A climbing robot's video radio sits at the front of a hollow tower, under the hinge of a boom. It needs a rainproof box there.

Datum: robot's centre on the wall; x ahead, z off the wall.
- Tower: front face at x 225.5, y ±63.5. Opening y ±50, z 134 to 167.5. Roof 2.5 thick up to z 170, with 3.4 mm holes at x 215, y ±37, for 2.9 x 9.5 mm tapping screws.
- Camera leads drop from the hinge at x 230 through a slot in the roof, y ±9, which must run on to x 248. A slit foam plug, 4 mm thick and a little over the slot's size, closes it round the leads.
- Hinge bridge: underside z 170.3, y ±31, to x 262. A tool holder ends at z 110 below.
- Radio: 30 x 66 x 16 mm, 6 W, two M3 threads in its base, 52 apart.
- Two folding antennas on M6 studs, 8 mm long, one at each end, at x 235, z 157.
- Stick-on vent for a 10 mm hole.
- 60 a year.

The tower's opening already joins both rooms, so the box needs no back. It is a shell open toward the tower, and the radio slides in from there and is screwed from below. Sintered PA12 makes shell, tongues and slot in one piece without a tool.

Two tongues reach 14.5 mm under the tower's roof and take its screws from above. They hang the box with no flange outside, and sealant closes the joint.

Outside it measures 37.5 x 125 x 40 mm, and its roof is level with the tower's at z 170. Walls are 2.5 mm, the front 3 mm with rounded edges, where 1.8 mm is left. The floor at z 130 puts the radio's top at 148.5, 10 mm under the tongues. The antennas' studs end at y ±54.5, clear of the radio's ends at y ±33. The vent sits at y -42, beside the bridge, where air can reach it.

The part in build123d (millimetres):

```python
"""Radio housing. The sealant between it and the tower isn't drawn"""

from build123d import *

CLEAR = {2.5: 2.9, 3: 3.4, 4: 4.5, 5: 5.5, 6: 6.6, 8: 9}  # ISO 273 medium
PILOT = 2.3
BRIDGE_Z = 170
TOWER_END = 225.5
SHELL_T = 2.5
RADIO_END, RADIO_HALF, RADIO_Z, RADIO_SCREW = 263, 62.5, 130, (215, 37)
ANTENNA_X = 235
ANTENNA_Z = 157
VENT = (235, -42)
SIDES = (1, -1)
UP = (0, 0, 1)


def at(point, z=UP, x=None):
    """A place whose z points along z, and x along x."""
    return Location(Plane(origin=point, z_dir=z, x_dir=x or ((0, 0, 1) if abs(z[0]) > 0.99 else (1, 0, 0))))


def block(x0, x1, y0, y1, z0, z1, mode=Mode.ADD):
    with Locations(((x0 + x1) / 2, (y0 + y1) / 2, (z0 + z1) / 2)):
        Box(abs(x1 - x0), abs(y1 - y0), abs(z1 - z0), mode=mode)


def section(*points):
    """Half of a round piece's section, as (radius, z), for revolving about z."""
    return Plane.XZ * Face(Wire.make_polygon([Vector(r, z) for r, z in points]))


def bore(places, d, depth, point=False):
    """Holes that run from each place down its z; point leaves the drill's cone."""
    with Locations(*places):
        add(Solid.revolve(section((0, 0), (d / 2, 0), (d / 2, -depth), (0, -depth - 0.3 * d * point)), 360, Axis.Z), mode=Mode.SUBTRACT)


CABLE_SLOT = (210, 248, 9)
RADIO_MODULE_X = 243
RADIO_MODULE_HOLES = 26

roof = BRIDGE_Z - SHELL_T
with BuildPart() as housing:
    block(TOWER_END, RADIO_END, -RADIO_HALF, RADIO_HALF, RADIO_Z, BRIDGE_Z)
    fillet(housing.edges().filter_by(Axis.Y).group_by(Axis.X)[-1], 5)
    block(TOWER_END, RADIO_END - 3, SHELL_T - RADIO_HALF, RADIO_HALF - SHELL_T, RADIO_Z + SHELL_T, roof, Mode.SUBTRACT)
    for s in SIDES:  # tongues under the tower's roof
        block(RADIO_SCREW[0] - 4, TOWER_END + 3, s * RADIO_SCREW[1] - 4, s * RADIO_SCREW[1] + 4, roof - 9, roof)
    bore([(RADIO_SCREW[0], s * RADIO_SCREW[1], roof) for s in SIDES], PILOT, 9)
    block(TOWER_END, CABLE_SLOT[1], -CABLE_SLOT[2], CABLE_SLOT[2], roof, BRIDGE_Z, Mode.SUBTRACT)
    bore([at((ANTENNA_X, s * RADIO_HALF, ANTENNA_Z), (0, s, 0)) for s in SIDES], CLEAR[6], SHELL_T)
    bore([(*VENT, BRIDGE_Z)], 10.3, SHELL_T)
    bore([(RADIO_MODULE_X, s * RADIO_MODULE_HOLES, RADIO_Z + SHELL_T) for s in SIDES], CLEAR[3], SHELL_T)

result = housing.part
```
